- Carries one of the two eye bolts by which a crane lifts a side cabinet of an air shower.
- Pull: 700 N straight up, half a cabinet.
- It spans a cable bay 153.5 mm wide, between two upright walls of 1.52 mm steel sheet. These walls must take the load.
- Above it lies the cabinet's top, 1.21 mm sheet with an 11 mm hole midway between the walls. The M10 eye bolt comes down through this hole into a nut under the bridge, 17 mm across flats.
- Cable grommets in the walls, centred under the bolt, begin 25 mm below the underside of the top. Nothing may hang lower than that.
- Eight per machine, 800 a year; indoors.

The thin top cannot carry an eye bolt, so the pull has to go sideways into the two walls. The bridge is a beam of 153.5 mm, welded to a wall at each end.

Taken as freely supported, it sees 700 x 153.5 / 4 = 26,900 N·mm under the bolt. A flat strip 40 wide and 2.66 thick has only 34 mm³ of section modulus beside the 11 mm hole. It would see nearly 800 MPa and yield. Folding both edges down 20 mm makes a channel of roughly 480 mm³, and the stress falls to about 55 MPa. S235 yields at 235.

The 20 mm flanges stay above the cable grommets. The channel is 40 wide, so the nut sits between the flanges with room to weld it.

Plain S235 welds well and has no zinc to grind off. The bridge is laser-cut, folded twice, and painted with the welded cabinet.

The part in OpenSCAD (millimetres):

```openscad
// Lifting bridge. A channel across the cable bay; it leads an eye bolt's pull into the partition and the end wall.

$fn = 96;

SHEET = 1.52;
PLATE = 2.66;
CLEAR_10 = 11;
DEPTH = 2000;
MODULE = DEPTH / 2;
PARTITION_X = 345;
CABLE_BAY = [PARTITION_X, MODULE / 2 - SHEET];
BRIDGE_W = 40;
BRIDGE_H = 20;
eps = 0.01;

function length(span) = span[1] - span[0];

// Rectangle centred on x, with its two upper corners rounded.
module round_top(width, bottom, top, r) {
    hull() {
        translate([-width / 2, bottom])
            square([width, top - r - bottom]);
        for (side = [-1, 1])
            translate([side * (width / 2 - r), top - r])
                circle(r);
    }
}

// Section of a folded channel, open downwards. Inside radii are t.
module folded(width, height, t) {
    difference() {
        round_top(width, -height, 0, 2 * t);
        round_top(width - 2 * t, -height - eps, -t, t);
    }
}

// Round hole that runs so far to each side of the XY plane.
module hole(d, reach = 4) {
    cylinder(h = 2 * reach, d = d, center = true);
}

module bridge() {
    difference() {
        rotate([90, 0, 90])
            linear_extrude(height = length(CABLE_BAY), center = true)
                folded(BRIDGE_W, BRIDGE_H, PLATE);
        hole(CLEAR_10);
    }
}

bridge();
```
